- Closes the outer side of a belt track on a cleaning robot and carries the outer ends of its axles.
- Datum: y along the track from its middle, z up from the glass, thickness outward from the inner face.
- Drive shaft at y 90, z 45.5, in a 6002 bearing (32 × 9) that must be free to slide endwise. Radial load: about 300 N.
- Idler at y −90, z 45.5: an M6 screw that shifts 8 mm along y and is then tightened.
- Three roller axles at y −30, 7 and 44, z 26.9, with 7.97 spigots 5 long and M5 threads. They locate the plate.
- Two M5-tapped posts at (−15, 45.5) and (45, 59).
- A tensioning screw's nut and head, between y −8 and 30 at z 45.5, need a spanner from outside.
- A cover is screwed on with M5 at (±65, 62).
- Room: nothing below z 20; 16 mm thick; 270 long.
- Wet, outdoors. 100 a year.

The bearing sets the thickness. Its 9 mm width, 0.5 mm of end float and a 2.5 mm shoulder add up to 12 mm. The seat is bored to 32.012, so the outer ring slides and the shaft is placed by its other bearing. The shoulder's 27 mm hole keeps clear of the inner ring.

The outline is 228 × 52 with 20 mm corners, its lower edge at z 20. The blank is laser-cut from 6061-T6. Slot, screw holes, axle seats and bearing seat are then milled in one set-up, because the 8 mm axle seats must bring the bearing back into line whenever the plate has been off.

A 38 mm wide notch runs from the top edge down to z 39 and lets the spanner in. It leaves 8 mm of metal above the middle axle's seat. The idler's slot is 6.6 wide with 8 mm of travel. Anodising protects the plate, but the bearing seat and the axle seats are plugged for it and greased at assembly instead. A layer of 15 µm narrows a bore by about 15 µm, and the largest bearing has only 12 µm of play to slide in.

CAD program (FreeCAD, mm):

```python
"""Outer plate: x along the track from its middle (the brief's y), y up from the glass (its z), z outward from the inner face."""

from math import pi
import FreeCAD as App
import Part
from FreeCAD import Vector

BOTH = (1, -1)
CLEAR = {3: 3.4, 4: 4.5, 5: 5.5, 6: 6.6}
BEARING_W = 9
SHOULDER_D = 27  # a housing's shoulder touches the outer ring only
FLOOR_Z = 20  # nothing but the belts lies lower, so that with 3 of tread worn away it still passes over a module clamp 15 high
TEETH = 28
BELT_TEETH = 73
BELT_PITCH = 8
PITCH_R, PITCH_LINE = TEETH * BELT_PITCH / (2 * pi), 0.686
PULLEY_R = PITCH_R - PITCH_LINE
TOOTH_H = 3.38
BELT_TIP_R = PULLEY_R - TOOTH_H
AXLE_Y, AXLE_Z = (BELT_TEETH - TEETH) * BELT_PITCH / 4, 45.5
OUTER_T = 12
ROLLER_D = 26
ROLLER_PITCH = 37
ROLLER_YS = [k * ROLLER_PITCH - 30 for k in range(3)]  # the jack's nut and head lie over the gaps between them
ROLLER_Z = AXLE_Z - BELT_TIP_R + ROLLER_D / 2
AXLE_SEAT = 8
POSTS = [(-15, AXLE_Z), (45, 59)]
TENSION_TRAVEL = 8
COVER_SCREWS = [(s * 65, 62) for s in BOTH]
AXLE_SEATS = [(y, ROLLER_Z) for y in ROLLER_YS]
OUTER_PLATE = [(114, FLOOR_Z, 20), (114, 72, 20)]
JACK_WINDOW = (12, 63, 38, 48, 6)  # a notch for the spanner: centre, size and corner radius
OUTER_SEAT, OUTER_SEAT_R = BEARING_W + 0.5, 16.006  # 32 H7: the outer bearing floats


def rounded_box(x, y, length, width, r):
    """A block as thick as the plate, centred on (x, y), with rounded upright edges."""
    box = Part.makeBox(length, width, OUTER_T, Vector(x - length / 2, y - width / 2, 0))
    return box.makeFillet(r, [e for e in box.Edges if e.BoundBox.ZLength > OUTER_T / 2])


def slot(x, y, travel, d):
    """A slot along x through the plate, centred on (x, y)."""
    a, r = travel / 2, d / 2
    wire = Part.Wire([
        Part.LineSegment(Vector(x - a, y - r, 0), Vector(x + a, y - r, 0)).toShape(),
        Part.Arc(Vector(x + a, y - r, 0), Vector(x + a + r, y, 0), Vector(x + a, y + r, 0)).toShape(),
        Part.LineSegment(Vector(x + a, y + r, 0), Vector(x - a, y + r, 0)).toShape(),
        Part.Arc(Vector(x - a, y + r, 0), Vector(x - a - r, y, 0), Vector(x - a, y - r, 0)).toShape(),
    ])
    return Part.Face(wire).extrude(Vector(0, 0, OUTER_T))


def holes(places, d):
    return [Part.makeCylinder(d / 2, OUTER_T, Vector(x, y, 0)) for x, y in places]


(half, bottom, corner_r), (_, top, _) = OUTER_PLATE
plate = rounded_box(0, (bottom + top) / 2, 2 * half, top - bottom, corner_r)
cutters = [
    rounded_box(*JACK_WINDOW),
    slot(-AXLE_Y, AXLE_Z, TENSION_TRAVEL, CLEAR[6]),
    *holes(POSTS, CLEAR[5]),
    *holes(AXLE_SEATS, AXLE_SEAT),
    *holes(COVER_SCREWS, 5),
    *holes([(AXLE_Y, AXLE_Z)], SHOULDER_D),
    Part.makeCylinder(OUTER_SEAT_R, OUTER_SEAT, Vector(AXLE_Y, AXLE_Z, OUTER_T - OUTER_SEAT)),
]
for cutter in cutters:
    plate = plate.cut(cutter)
plate = plate.removeSplitter()

seat_rim = [
    e for e in plate.Edges
    if isinstance(e.Curve, Part.Circle)
    and abs(e.Curve.Radius - OUTER_SEAT_R) < 0.01
    and abs(e.CenterOfMass.z - OUTER_T) < 0.01
]
result = plate.makeChamfer(0.5, seat_rim)
Part.show(result)
```
